- Carries a robot joint's torque from the gear's output cup to the output housing, and must strain enough for gauges to read it. A separate bearing takes all bending.
- Datum: the housing's end face, which is level with the cup's face. Angles run from a locating pin.
- Housing: 74.42 mm outside, 63.52 mm bore; eight M2.5 threads on 69 mm, from 22.5°. The output bearing's outer ring lies 4.1 mm down the bore.
- The locating pin slides past lengthwise at 0°, reaching in to a radius of 35.95 mm.
- Cup: 28 mm boss; eight M3 screws and four 2 mm spring pins on 21 mm, the pins from 22.5°. A 10.99 mm shaft nose centres it.
- Sensor board above: three M2.5 screws on 47.4 mm, from 60°. Its 4 × 7 mm read head passes through at radius 24.6 mm, at 0°.
- Two shear gauges, 4.5 × 2.4 mm.
- 30 Nm peak. 600 a year.

The part is a spring first and a flange second. 7075-T6 allows a high strain with a good margin, so I turn it from that and mill the windows.

- Four spokes join a 28.5 mm hub to a rim that begins at 42 mm. Each is 4 mm wide and 3.5 mm thick. At 30 Nm each carries 30,000 / (4 × 17.6) = 426 N: a peak shear of 46 MPa at mid-width, or about 1,700 microstrain of shear for the gauges. Bending at the spoke ends stays near 150 MPa, about a third of yield.
- Window corners have R2.2 mm to spread that bending, and the spoke faces hold the gauges.
- A 63.51 mm spigot reaches 4.1 mm into the housing, down to the bearing. Spigot, hub face and 11 mm bore are turned in one chucking, so the bore runs true to the spigot within 0.02 mm.
- A separate window passes the read head, and a bite in the rim lets the locating pin by.
- The four spring-pin holes carry the torque: 30,000 / (10.5 × 4) = 714 N each.

CAD program (CadQuery, mm):

```python
"""Large torque flexure. z points out of the housing, whose end face is at z = 19.6."""

import math
import cadquery as cq

d = 74.5  # actuator seat
screws = 8  # in each row and bolt circle
bearing_d = 63.5  # thin section, four-point contact: outside
nut_z = 15.5
neck_bore = 44.8
rim_pcd = 69
boss_bore, boss_pcd = 11, 21  # cup's boss: bore, bolt circle
hub, rim, spoke = 28.5, 42, 4  # flexure: hub, inside of the rim, spoke width

LEAD_IN = 0.3
PILOT_FIT, RING_FIT = 0.01, 0.02  # play of the pilots that centre the gear, and of bearings' outer rings
NOTCH_D = 1.5
NUT_T = 2.5
NECK_PROUD = 0.3
TRACK_T = 0.8
TRACK_GAP = 0.5
HEAD = (4, 7)
FLEXURE_T = 3.5
SPIGOT_WALL = 1.8
SPOKES = 4
WINDOW_R = 2.2
PASSAGE_R = 2.5
CUP_PIN_D = 2
SENSOR_PCD = 47.4
SENSOR_FIRST = 60
BOARD_SCREWS = 3
SMALL_SCREW = 2.5
CLOSE_HOLE = 2.7
CLEARANCE = 3.4

r = d / 2
out_z = nut_z + NUT_T + NECK_PROUD + TRACK_T + TRACK_GAP
top = out_z + FLEXURE_T
head_r = neck_bore / 2 + 2.2
first = 180 / screws
spigot_r = (bearing_d + RING_FIT - PILOT_FIT) / 2

inner = cq.selectors.RadiusNthSelector(0)
outer = cq.selectors.RadiusNthSelector(-1)
base = cq.Workplane("XY", origin=(0, 0, out_z))

plate = (
    base.circle(r - 0.2).circle(boss_bore / 2).extrude(FLEXURE_T)
    .faces(">Z").edges(outer).chamfer(0.2)
    .faces("<Z").edges(inner).chamfer(LEAD_IN)
)
spigot = (
    base.circle(spigot_r).circle(spigot_r - SPIGOT_WALL).extrude(nut_z - out_z)
    .faces("<Z").edges(outer).chamfer(LEAD_IN)
    .faces("<Z").edges(inner).chamfer(0.2)
)
flexure = plate.union(spigot)


def window_corner(radius):
    """Where a circle meets the side of the spoke."""
    a = math.radians(180 / SPOKES) - math.asin(spoke / 2 / radius)
    return radius * math.cos(a), radius * math.sin(a)


# The gaps between the spokes, and a window for the read head
(xi, yi), (xo, yo) = window_corner(hub / 2), window_corner(rim / 2)
window = (
    base.moveTo(xi, -yi)
    .lineTo(xo, -yo)
    .threePointArc((rim / 2, 0), (xo, yo))
    .lineTo(xi, yi)
    .threePointArc((hub / 2, 0), (xi, -yi))
    .close()
    .extrude(FLEXURE_T)
    .edges("|Z").fillet(WINDOW_R)
)
for k in range(SPOKES):
    flexure = flexure.cut(window.rotate((0, 0, 0), (0, 0, 1), 360 * k / SPOKES))

head_window = (
    base.center(head_r + 0.4, 0)
    .rect(HEAD[0] + 2, HEAD[1] + 3)
    .extrude(FLEXURE_T)
    .edges("|Z").fillet(WINDOW_R)
)
flexure = flexure.cut(head_window)

# The bite in the flexure's rim that the ring's pin passes
passage = base.center(r - NOTCH_D + PASSAGE_R, 0).circle(PASSAGE_R).extrude(FLEXURE_T)
flexure = flexure.cut(passage)

# Spring pins between the cup's screws carry the torque into the flexure: 714 N each at peak, of the 1.4 kN that
# each bears in single shear. They give to the holes' scatter, and their own spring keeps them in.
cup_pins = (boss_pcd, screws // 2, first, CUP_PIN_D)

for pcd, count, start, hole_d in (
    (rim_pcd, screws, first, CLOSE_HOLE),
    (boss_pcd, screws, 0, CLEARANCE),
    (SENSOR_PCD, BOARD_SCREWS, SENSOR_FIRST, SMALL_SCREW),
    cup_pins,
):
    flexure = (
        flexure.faces(">Z").workplane(origin=(0, 0, top))
        .polarArray(pcd / 2, start, 360, count)
        .hole(hole_d)
    )

result = flexure
```
